- Hides the idlers and plates at the top of a two-column robot mast, as one beam across it.
- Datum: mast centre, in the plane of the supports' tops; y rearward, z up.
- Supports: two steel bosses with M12 threads at (±375, 12), and two posts with M4 threads at (±280, 0).
- Lifting eyes screw through this part into the bosses and clamp it there. The bosses take the robot's weight.
- Tallest parts beneath: screw heads 2 mm under the datum plane. The idlers reach forward to y = -63, and the plates beneath reach out to x = ±409.
- The columns' covers end at z = -112. They span y = ±78, and their outer faces are at x = ±390. No gap should show above them.
- Separate plates close the two ends.
- Needed: 50 a year. Indoor, no load of its own.

Since the lifting load goes straight from eye to boss, this is only a skin. One sheet of 5052, 2 mm thick and bent twice into a channel, is enough, and needs no tool of its own.

The channel is 168 mm deep from front to rear, which leaves 4 mm to the column covers on each side. Its flanges come down to z = -118 and so overlap those covers by 6 mm, which hides the joint. At 836 mm long it passes the column covers' outer faces by 28 mm at each end, which leaves 7 mm between the end plates and the plates beneath.

The long edges have an outside radius of 10 mm. Holes of 13.5 mm for the eyes and 4.5 mm for the posts' screws give the play that a welded mast head needs. The end plates are welded in before yellow powder coating.

The model, in FreeCAD:

```python
"""Beam cover. z = 0 is its upper face, 2 mm above the plane of the supports' tops."""

import FreeCAD as App
import Part
from FreeCAD import Vector

SIDES = (1, -1)  # right, left


def both(*points):
    """The points on the right, then their images on the left."""
    return [(side * x, *rest) for side in SIDES for x, *rest in points]


CLEAR = {3: 3.4, 4: 4.5, 5: 5.5, 6: 6.6, 8: 9, 10: 11, 12: 13.5}  # ISO 273, medium
EYE_BOLT = (12, 20.5, 30, 54, 26)  # DIN 580: thread, shank, collar and eye, ring, height of its middle
BEAM, BEAM_T, BEAM_R, EYE, BEAM_SCREW = (836, 168, 120), 2, 10, (375, 12), (280, 0)


def circles(diameter, points):
    """Cylinders through the sheet at the points."""
    return [Part.makeCylinder(diameter / 2, BEAM_T + 2, Vector(x, y, -BEAM_T - 1)) for x, y in points]


def block(inset):
    """The beam's block with its long upper edges rounded, inset from the cover's outer faces."""
    width, top = BEAM[1] - 2 * inset, -inset
    box = Part.makeBox(BEAM[0], width, BEAM[2] - inset, Vector(-BEAM[0] / 2, -width / 2, -BEAM[2]))
    edges = [e for e in box.Edges
             if abs(e.CenterOfMass.z - top) < 1e-4 and abs(e.CenterOfMass.x) < 1e-4]
    return box.makeFillet(BEAM_R - inset, edges)


cover = block(0).cut(block(BEAM_T))
cover = cover.cut(circles(CLEAR[EYE_BOLT[0]], both(EYE)) + circles(CLEAR[4], both(BEAM_SCREW)))

result = cover.removeSplitter()
Part.show(result)
```
